On the side of a welding robot's elbow, a conduit brings in all the wires. Most go straight on into the housing, but two cables must leave sideways to a motor outside. I need the small box in which they part.

Datum is the centre of the housing's flat face. A Ø24 hole lies at the centre, with four M3 threads on 42 × 34 mm around it, 7 mm deep. A gasket between takes up 0.8 mm. The conduit's gland has an M25 × 1.5 thread and points straight out from the face, on the centre. The side cables pass a square rubber grommet for a 21 mm slot, standing on the joint face in the middle of one long side. Its waist is 22.4 mm wide and 21.7 mm high when free, and seals by being squeezed in the slot. Its inner lip is 25 mm wide.

Expect spatter, knocks and IP54. The yearly number is 1,000.

The box is a hollow shape with a thread, a slot and four screw posts, needed often enough to pay for a die. I cast it in A356 in a gravity die, with 3 mm walls and 3 degrees of draft.

Its plan is 56 × 48 mm, which puts 7 mm between each screw's centre and the edges. The height follows from stacking: 21 mm for the grommet's slot and a 7 mm boss for the gland make 28. The boss gives the M25 thread more than four turns. The posts leave just enough room between them for the grommet's 25 mm lip.

Screw heads sit in scallops 5 mm above the joint, so M3 × 12 screws reach 6.2 mm into the housing. The top edge is rounded by 5 mm. After casting, the joint face is milled, the holes are drilled and the gland's thread is tapped. Paint finishes it.

CAD program (build123d, mm):

```python
"""Junction box. The origin is the centre of its joint face, 0.8 mm out from the housing's face; z points away from the housing."""

import math
from collections import namedtuple
from build123d import *

UP, DOWN, LEFT, RIGHT, FRONT, REAR = (Vector(v) for v in [(0, 0, 1), (0, 0, -1), (0, 1, 0), (0, -1, 0), (1, 0, 0), (-1, 0, 0)])
STANDING = (Align.CENTER, Align.CENTER, Align.MIN)
PITCH = {3: 0.5, 4: 0.7, 5: 0.8, 6: 1, 8: 1.25, 10: 1.5, 12: 1.75, 25: 1.5}
CLEAR = {3: 3.4, 4: 4.5, 5: 5.5, 6: 6.6, 8: 9, 10: 11, 12: 13.5}
NOTCH_DEPTH = 1.5
JUNCTION_SIZE = (56, 48)
JUNCTION_H = 28
GLAND_D = 25
COVER_RIM = 8
COVER_WALL = 3
COVER_SEAT = 5
SLOT_SIZE = 21  # of the square split grommets


def facing(way, at=(0, 0, 0)):
    """The plane at a point whose normal is way."""
    way = Vector(way).normalized()
    across = LEFT if abs(way.X) > 0.99 else FRONT
    return Plane(at, across - way * across.dot(way), way)


def corners(at, way, width, height):
    return [facing(way, at).from_local_coords((i * width / 2, j * height / 2)) for i, j in [(1, 1), (-1, 1), (-1, -1), (1, -1)]]


def outline(points, radius=0):
    with BuildSketch() as sketch:
        turning = sum(a[0] * b[1] - a[1] * b[0] for a, b in zip(points, [*points[1:], points[0]]))
        Polygon(*(points if turning > 0 else points[::-1]), align=None)
        if radius:
            fillet(sketch.vertices(), radius)
    return sketch.sketch


def panel(width, height, radius, at=(0, 0)):
    with BuildSketch() as sketch:
        with Locations(at):
            RectangleRounded(width, height, radius)
    return sketch.sketch


def revolved(profile, plane=Plane.XY):
    """A solid of revolution about the plane's normal, from (radius, height) points."""
    with BuildPart() as part:
        revolve(Plane.XZ * outline(profile), Axis.Z)
    return plane * part.part


def boss(d, height, way, at):
    """A small cast cone whose top lies at a point."""
    return revolved([(0, -height), (d / 2 + height / 5, -height), (d / 2, -1), (d / 2 - 1, 0), (0, 0)], facing(way, at))


Side = namedtuple("Side", "way features")
Pad = namedtuple("Pad", "at width height above radius", defaults=[10])
Spigot = namedtuple("Spigot", "at d outer above lead", defaults=[0])
Seat = namedtuple("Seat", "at d depth cored above lead fine", defaults=[0, 0, 0, False])
LeadIn = namedtuple("LeadIn", "at d lead")
Groove = namedtuple("Groove", "at d width depth")
Notch = namedtuple("Notch", "at turn length depth above", defaults=[NOTCH_DEPTH, 0.1])
Drilled = namedtuple("Drilled", "at d depth above", defaults=[0])
Reamed = namedtuple("Reamed", "at d depth above beyond", defaults=[0, 1])
Tapped = namedtuple("Tapped", "at d depth above pitch", defaults=[0, 0])
DRILL_POINT = math.tan(math.radians(20))


def pilot_hole(feature):
    """Diameter and depth of the hole that is drilled for a feature."""
    if isinstance(feature, Tapped):
        pitch = feature.pitch or PITCH[feature.d]
        return round(feature.d - pitch + 0.01, 1), feature.depth + 2 * pitch
    return (feature.d - 0.2, feature.depth + feature.beyond) if isinstance(feature, Reamed) else (feature.d, feature.depth)


def vee(length, depth, above):
    """A groove of 90 degrees along x, with the ends that a pointed cutter leaves."""
    half = depth + above
    with BuildPart() as groove:
        extrude(Plane.YZ * outline([(0, -depth), (half, above), (-half, above)]), length / 2, both=True)
        add([revolved([(0, -depth), (half, above), (0, above)], Plane((x, 0, 0), LEFT, UP)) for x in (-length / 2, length / 2)])
    return groove.part


def cutter(f):
    """What a feature takes away, with its mouth at the origin."""
    if isinstance(f, Pad):
        return Solid.extrude(panel(f.width, f.height, f.radius).face(), UP * f.above)
    if isinstance(f, Notch):
        return Rot(0, 0, f.turn) * vee(f.length, f.depth, f.above)
    r = f.d / 2
    if isinstance(f, LeadIn):
        return revolved([(0, -f.lead - 1), (r - 1, -f.lead - 1), (r + f.lead, 0), (0, 0)])
    if isinstance(f, Groove):
        return revolved([(r + side * f.width / 2, z) for side, z in [(-1, 0), (-1, -f.depth), (1, -f.depth), (1, 0)]])
    if isinstance(f, Spigot):
        tip = [(r - f.lead, f.above), (r, f.above - f.lead)] if f.lead else [(r, f.above)]
        return revolved([(r, 0), (f.outer / 2, 0), (f.outer / 2, f.above), *tip])
    if isinstance(f, Seat):
        mouth = [(r, -f.lead), (r + f.lead, 0)] if f.lead else [(r, f.above)]
        return revolved([(0, -f.depth), (r, -f.depth), *mouth, (0, mouth[-1][1])])
    d, depth = pilot_hole(f)
    step = [(d / 2, -f.depth), (r, -f.depth)][depth == f.depth:] if d < f.d else []
    return revolved([(0, -depth - d / 2 * DRILL_POINT), (d / 2, -depth), *step, (r, f.above), (0, f.above)])


def machine(*sides):
    """Cuts the features of these sides into the part that is being built."""
    for side in sides:
        for feature in side.features:
            tool = cutter(feature)
            add([facing(side.way, at) * tool for at in feature.at], mode=Mode.SUBTRACT, clean=False)


JUNCTION_SCREWS = corners((0, 0, 0), UP, JUNCTION_SIZE[0] - 14, JUNCTION_SIZE[1] - 14)
Cover = namedtuple("Cover", "shape height edge screws thread slots gland", defaults=[(), 0])  # slots: where a square grommet lies in the wall; gland: the thread in the top
JUNCTION_BOX = Cover(lambda inset: panel(JUNCTION_SIZE[0] - 2 * inset, JUNCTION_SIZE[1] - 2 * inset, max(11 - inset, 4)), JUNCTION_H, 5, [(p.X, p.Y) for p in JUNCTION_SCREWS], 3,
                     [RIGHT * JUNCTION_SIZE[1] / 2], GLAND_D)
COVER_DRAFT, COVER_STOCK, GLAND_BOSS = 3, 1.5, 7
GLAND_THREAD = Side(DOWN, [Tapped([UP * (JUNCTION_H - GLAND_BOSS)], GLAND_D, GLAND_BOSS + 3, pitch=PITCH[GLAND_D])])


def cover_holes(cover):
    return Side(DOWN, [Drilled(cover.screws, CLEAR[cover.thread], COVER_SEAT + 0.5)])


def in_wall(at):
    """The plane of a cover's wall at a slot: y up, z outward."""
    return Plane(at, UP.cross(at), at)


def cover_forms(cover):
    """The outside of a cover and the hollow in it, both from the stock on its joint face."""
    forms = []
    for inset in (0, COVER_WALL):
        with BuildPart() as form:
            extrude(Plane.XY.offset(-COVER_STOCK) * cover.shape(inset), cover.height + COVER_STOCK - inset, taper=COVER_DRAFT)
            fillet(form.edges().group_by(Axis.Z)[-1], cover.edge - inset)
            if inset:
                with Locations(*[(x, y, -COVER_STOCK - 1) for x, y in cover.screws]):
                    Cone(cover.thread + 3.5, cover.thread + 3.5 + cover.height / 16, cover.height + 2, align=STANDING, mode=Mode.SUBTRACT)
                for at in cover.slots:
                    slot = outline([(side * (SLOT_SIZE / 2 + flare), z) for side, flare, z in [(1, 0.6, -2), (1, 0, SLOT_SIZE), (-1, 0, SLOT_SIZE), (-1, 0.6, -2)]])
                    add(Solid.extrude((in_wall(at) * slot).face(), -at.normalized() * COVER_RIM) & forms[0])
                if cover.gland:
                    add(boss(cover.gland + 7, GLAND_BOSS, DOWN, UP * (cover.height - GLAND_BOSS)), mode=Mode.SUBTRACT)
                    add(Solid.make_cone(cover.gland / 2 - 2.5, cover.gland / 2 - 3, GLAND_BOSS + 1, Plane.XY.offset(cover.height - GLAND_BOSS - 1)))
            for at in cover.screws * (not inset):  # a scallop for each screw's head
                out = cover.shape(0).wire().closest_points(Vector(at))[0] - at
                with BuildSketch(Plane((*at, COVER_SEAT), out, UP)):
                    SlotCenterPoint((6, 0), (12, 0), 2 * cover.thread + 2)
                extrude(amount=cover.height, taper=-COVER_DRAFT, mode=Mode.SUBTRACT)
        forms.append(form.part)
    return forms


def covering(cover):
    outside, hollow = cover_forms(cover)
    with BuildPart() as lid:
        add(outside)
        add(hollow, mode=Mode.SUBTRACT)
        split(bisect_by=Plane.XY)
        machine(cover_holes(cover))
    return lid.part


def drilled(shape, *sides):
    with BuildPart() as part:
        add(shape)
        machine(*sides)
    return part.part


result = drilled(covering(JUNCTION_BOX), GLAND_THREAD)
```
